At the tip of a horizontal tube, 50 mm outside, two electric motors stand back to back on one vertical axis. Design the bracket that fixes one of them to the tube; a second one carries the other. The tube's end is 60 mm short of the motor axis, and a vertical hole through both its walls, for a 5 mm screw from above and another from below, lies 107 mm from that axis. The motors' leads come through the tube's 46 mm bore.

The motor has a 148 mm face, a 40 mm spigot 3 mm deep, and four M6 threads on a 64 mm circle. It draws cooling air through four openings at about 32 mm radius, midway between the threads, and through a ring of twelve 20 mm holes at 60 mm radius, under its coils. Three power sockets of 10 mm pass through holes of this ring at 56.5 mm radius, 30 degrees apart, into a curved plug 14 mm wide and 22 mm deep. The first socket is in line with a thread, and the others follow anticlockwise, seen from the motor. Thrust reaches about 550 N and torque 36 N m, and forward flight adds a bending moment near 50 N m. It runs outdoors in spray; 144 are needed each year.

I make the bracket as half of an open drum with half a clamp on its side, so one part serves both motors. On one side the clamp's ears have clearance holes and on the other M5 threads; turn one part over and they match. At 144 a year with accurate bores, milling from 6061 plate is right.

The motor face is 31 mm from the tube's axis. With a 5 mm floor that leaves 26 mm inside, enough for the 22 mm plug. The wall is 4 mm thick and runs into the clamp on 20 mm fillets, since both motors' moments pass there.

Five notches, 20 mm wide, open the wall on the side away from the tube, and four 19 mm holes in the floor line up with the motor's inner openings, so air can pass there. With these alone, the floor would shut the nine holes of the outer ring that the sockets leave free. So seven 14 mm holes go through the floor at 57 mm radius, in line with them. That is as far out as the wall comfortably allows, and each opens about half the area of its 20 mm hole. The two nearest the tube lie over the solid neck and stay shut. The clamp seats 75 mm of tube, and a 1 mm split along the outer 59 mm lets the screws close it. A tapped hole at 107 mm takes the screw that stops it turning.

CAD program (FreeCAD, mm):

```python
"""Motor mount."""

import FreeCAD as App
import Part
from FreeCAD import Vector
from math import cos, radians, sin, sqrt

SPLIT = 0.5
CLEAR = {3: 3.4, 4: 4.5, 5: 5.5, 6: 6.6, 8: 9, 10: 11}
ARM_D = 50
MOUNT_R, MOUNT_H, MOUNT_FLOOR, MOUNT_WALL, MOUNT_FILLET = 70, 31, 5, 4, 9
NECK_FILLET = 20                   # the mount's wall runs whole into its collar, and carries the rotors' moments there
COLLAR_END, COLLAR_R, COLLAR_STOP, COLLAR_BACK, COLLAR_BORE = -135, 30, -60, -54, 40
EAR_W, EAR_T, EAR_Y, EAR_X, PIN_X = 42, 9, 35.5, (-124, -90), -107
PHASE_R = 56.5
PHASE_ANGLES = (105, 75, 45)
PHASE_SOCKET_D = 10
MOUNT_VENT_D, NOTCH_W, NOTCH_H, NOTCH_ANGLES = 19, 20, 17, (-80, -40, 0, 40, 80)
COIL_VENT_R, COIL_VENT_D, COIL_VENT_ANGLES = 57, 14, (15, 135, 225, 255, 285, 315, 345)       # under the motor's outer holes, but for the sockets' and the neck's
SPIGOT_D = 40
MOTOR_BOLT_R = 32
WINDOW_R = 31.5


def polar(r, angle):
    return r * cos(radians(angle)), r * sin(radians(angle))


def fillet_arc(start, centre, end):
    """The short arc about centre from start to end."""
    middle = start + end - centre * 2
    middle = centre + middle * (start.distanceToPoint(centre) / middle.Length)
    return Part.Arc(start, middle, end)


def face(*curves):
    return Part.Face(Part.Wire([c.toShape() for c in curves]))


def mount_room():
    """The room for the leads and screw heads inside a mount half."""
    r = MOUNT_R - MOUNT_WALL
    x = COLLAR_BACK + NECK_FILLET
    y = sqrt((r - NECK_FILLET) ** 2 - x ** 2)
    low, high = Vector(x, -y, 0), Vector(x, y, 0)
    back_low, back_high = Vector(COLLAR_BACK, -y, 0), Vector(COLLAR_BACK, y, 0)
    round_low, round_high = low * (r / (r - NECK_FILLET)), high * (r / (r - NECK_FILLET))
    return face(
        fillet_arc(back_low, low, round_low),
        Part.Arc(round_low, Vector(r, 0, 0), round_high),
        fillet_arc(round_high, high, back_high),
        Part.LineSegment(back_high, back_low),
    )


def mount_plan():
    r = MOUNT_R + NECK_FILLET
    y = EAR_W + NECK_FILLET
    x = -sqrt(r ** 2 - y ** 2)
    low, high = Vector(x, -y, 0), Vector(x, y, 0)
    neck_low, neck_high = Vector(x, -EAR_W, 0), Vector(x, EAR_W, 0)
    round_low, round_high = low * (MOUNT_R / r), high * (MOUNT_R / r)
    end_low, end_high = Vector(COLLAR_END, -EAR_W, 0), Vector(COLLAR_END, EAR_W, 0)
    return face(
        Part.LineSegment(end_low, neck_low),
        fillet_arc(neck_low, low, round_low),
        Part.Arc(round_low, Vector(MOUNT_R, 0, 0), round_high),
        fillet_arc(round_high, high, neck_high),
        Part.LineSegment(neck_high, end_high),
        Part.LineSegment(end_high, end_low),
    )


PHASE_HOLES, PHASE_HOLE_D = [polar(PHASE_R, a) for a in PHASE_ANGLES], PHASE_SOCKET_D + 1
COLLAR_ROOT = -MOUNT_R - 6         # the collar is round from here to its end
MOUNT_VENTS = [polar(WINDOW_R + 2, a) for a in (0, 90, 180, 270)]
COIL_VENTS = [polar(COIL_VENT_R, a) for a in COIL_VENT_ANGLES]
MOTOR_BOLTS = [polar(MOTOR_BOLT_R, a) for a in (45, 135, 225, 315)]


def collar_section():
    """Across the collar, in y and z: the half round and its two ears."""
    r = COLLAR_R + MOUNT_FILLET
    z = EAR_T + MOUNT_FILLET
    y = sqrt(r ** 2 - z ** 2)
    w = EAR_W + 20
    k = COLLAR_R / r

    def at(y, z):
        return Vector(COLLAR_END, y, z)

    return face(
        Part.LineSegment(at(-w, 0), at(w, 0)),
        Part.LineSegment(at(w, 0), at(w, EAR_T)),
        Part.LineSegment(at(w, EAR_T), at(y, EAR_T)),
        fillet_arc(at(y, EAR_T), at(y, z), at(k * y, k * z)),
        Part.Arc(at(k * y, k * z), at(0, COLLAR_R), at(-k * y, k * z)),
        fillet_arc(at(-k * y, k * z), at(-y, z), at(-y, EAR_T)),
        Part.LineSegment(at(-y, EAR_T), at(-w, EAR_T)),
        Part.LineSegment(at(-w, EAR_T), at(-w, 0)),
    )


p = mount_plan().extrude(Vector(0, 0, MOUNT_H))
p = p.cut(mount_room().extrude(Vector(0, 0, MOUNT_H - MOUNT_FLOOR)))

length = COLLAR_ROOT - COLLAR_END
around = Part.makeBox(length, 2 * EAR_W + 20, MOUNT_H + 10, Vector(COLLAR_END, -EAR_W - 10, 0))
p = p.cut(around.cut(collar_section().extrude(Vector(length, 0, 0))))

end, along = Vector(COLLAR_END, 0, 0), Vector(1, 0, 0)
p = p.cut(Part.makeCylinder(COLLAR_BORE / 2, COLLAR_BACK - COLLAR_END + 2, end, along))
p = p.cut(Part.makeCylinder(ARM_D / 2, COLLAR_STOP - COLLAR_END, end, along))
p = p.cut(Part.makeBox(2 * length, 2 * EAR_W + 2, 2 * SPLIT, Vector(COLLAR_END - length, -EAR_W - 1, -SPLIT)))

for angle in NOTCH_ANGLES:
    notch = Part.makeBox(14, NOTCH_W, 2 * NOTCH_H, Vector(MOUNT_R - 10, -NOTCH_W / 2, -NOTCH_H))
    notch.rotate(Vector(0, 0, 0), Vector(0, 0, 1), angle)
    p = p.cut(notch)

for x in EAR_X:
    p = p.cut(Part.makeCylinder(5, MOUNT_H, Vector(x, EAR_Y, EAR_T)))

for places, d in (([(0, 0)], SPIGOT_D), (MOTOR_BOLTS, CLEAR[6]), (MOUNT_VENTS, MOUNT_VENT_D), (COIL_VENTS, COIL_VENT_D), (PHASE_HOLES, PHASE_HOLE_D),
                  ([(x, EAR_Y) for x in EAR_X], CLEAR[5]), ([(x, -EAR_Y) for x in EAR_X] + [(PIN_X, 0)], 5)):
    for x, y in places:
        p = p.cut(Part.makeCylinder(d / 2, MOUNT_H + 2, Vector(x, y, -1)))

result = p.removeSplitter()
Part.show(result)
```
